A robot's foundation stands on two floor beams of rectangular steel tube. This part closes a tube's end and stiffens it over the foot.

- Tube: 160 wide, 120 high, wall 10 mm, cut square.
- Under the tube's end lies a foot plate of 200 x 200 x 20 mm, its top level with the tube's underside. It reaches 100 mm beyond the tube. The shop joins such steel frames with 7 mm fillet welds.
- Floor anchors stand 55 mm beyond the tube's end; leave 25 mm round them free.
- Nothing may rise more than 15 mm above the tube, because a ring lies over it.
- Load: up to 30 kN down into the foot when the robot brakes.
- Welding gas must be able to leave the closed tube.
- Indoors, on a floor that is mopped. 400 a year.

The part is a flat closure that must weld easily, so it is a laser-cut rectangle of S235, tumbled, and painted with the beam.

It measures 180 x 130 mm. That leaves a 10 mm ledge beside the tube on both sides and along the top, enough for a 7 mm fillet. The lower edge is level with the tube's underside and stands on the foot plate, so load passes straight down.

At 10 mm it matches the tube wall. Even if it took the whole 30 kN, the stress would be 30,000 / (180 x 10) = 17 MPa. It also ends 45 mm short of the anchors' centres.

A 12 mm hole, 20 mm above the lower edge, lets the gas out. It starts 4 mm above the tube's inner floor, so little water can stand behind it.

The model, in FreeCAD:

```python
"""End plate, drawn lying on the face that meets the tube. The origin is the middle of that face, and Y points up when the plate is in place."""

import FreeCAD as App
import Part
from FreeCAD import Vector

END_PLATE = (180, 130, 10)
END_PLATE_VENT = (0, 20 - END_PLATE[1] / 2)
END_PLATE_VENT_D = 12

piece = Part.makeBox(*END_PLATE, Vector(-END_PLATE[0] / 2, -END_PLATE[1] / 2, 0))
vent = Part.makeCylinder(END_PLATE_VENT_D / 2, END_PLATE[2] + 1, Vector(*END_PLATE_VENT, -0.5))

result = piece.cut(vent)
Part.show(result)
```
